Where each wheel axle of a remote robot leaves the hull, something must hold its outer bearing and keep water out. 150 of these are needed a year.

Measured outward from the hull wall's outer face:
1. The wall is 4 mm thick, with a 56.3 mm hole. Four M6 screws come from inside, 36 mm above and below the axle and 11 to each side.
2. At the end axles, hole and screw holes are drawn out into slots, because the axle slides 9 mm to tighten its chain. The slots must stay covered.
3. The bearing is self-aligning, 20 × 47 × 18 mm. Its inner face lies at -8 mm.
4. Beyond the bearing the axle has a 25 mm collar for a 25 × 40 × 7 lip seal. A turning shoulder starts at 22 mm.
5. The bearing takes up to 940 N from the wheel.
6. Rain, mud and splashes reach the outside.

Bearing, seal and wall hole all share one axis, so this is a turned part. I take 6061 aluminium: light, easily cut, and thick enough here to hold threads. Pilot, bearing seat and seal seat are cut in one chucking, which keeps them true to each other.

The 56 mm pilot leaves 4.5 mm of metal round the bearing. The seat is 46.98 mm, a press fit, and 18 mm deep. It ends at a shoulder, where the bore narrows to 40 mm for the seal. A boss round the seal reaches 20 mm outside the wall, 2 short of the turning shoulder.

The slots set the flange's size. With the axle at one end of its travel, a screw slot's far end lies 44.5 mm from the carrier's centre. A flange of 92 mm, less its chamfer, covers it by 1 mm. At 8 mm thick, the flange takes the four M6 threads itself, so no nuts stand outside in the mud. Metal on metal doesn't keep water out, and the threads run right through: the flange is bedded on the wall in non-setting sealant, and the screws get a sealing thread locker.

CAD program (FreeCAD, mm):

```python
"""Carrier. z runs outward from the bearing's inner face, so the hull wall's outer face is at z = 8; x runs up."""

import FreeCAD as App
import Part
from FreeCAD import Vector

BEARINGS = {2204: (20, 28.6, 47, 18), 6004: (20, 27, 42, 12), 6002: (15, 20.4, 32, 9)}  # bore, inner ring, outside, width
SEAT_UNDER = 0.02  # seats in aluminium are N7, for bearings of clearance C3
COLLAR_D = 25
SPROCKET_L = 24
STACK_X = [128 + k * SPROCKET_L for k in range(4)]  # three chains between the bearings: 7 apart at their rivets, 3.1 at a joining link
CARRIER_D, CARRIER_FLANGE, SEAL_BOSS, SEAL = 56, (92, 8), 12, (COLLAR_D, 40, 7)  # the flange covers the slots over all the travel
CARRIER_BOLTS = [(z, y) for z in (-36, 36) for y in (-11, 11)]
HULL_X = 208
OUTER_PILOT = HULL_X - STACK_X[3]


def stepped(start, outside, bore, edge=0.5):
    """The half section of a turned piece from z = start: steps of (diameter, z at its end), outer corners chamfered."""
    def stairs(steps):
        begins = [start, *[z for _, z in steps]]
        return [Vector(d / 2, 0, z) for (d, end), begin in zip(steps, begins) for z in (begin, end)]

    points, corners = stairs(outside) + stairs(bore)[::-1], []
    for before, p, after in zip([points[-1], *points], points, [*points[1:], points[0]]):
        a, b = p - before, after - p
        if a.cross(b).y < 0 and min(a.Length, b.Length) > 2.2 * edge:
            corners += [p - a * (edge / a.Length), p + b * (edge / b.Length)]
        else:
            corners.append(p)
    return Part.Face(Part.makePolygon([*corners, corners[0]]))


pilot = OUTER_PILOT
boss = SEAL_BOSS

*_, seat, width = BEARINGS[2204]
face = pilot + CARRIER_FLANGE[1]
outside = [(CARRIER_D, pilot), (CARRIER_FLANGE[0], face), (CARRIER_D, face + boss)]
section = stepped(0, outside, [(seat - SEAT_UNDER, width), (SEAL[1], face + boss)])
carrier = section.revolve(Vector(0, 0, 0), Vector(0, 0, 1), 360)
holes = [Part.makeCylinder(6 / 2, CARRIER_FLANGE[1] + 2, Vector(x, y, pilot - 1)) for x, y in CARRIER_BOLTS]
carrier = carrier.cut(holes)

result = carrier
Part.show(result)
```
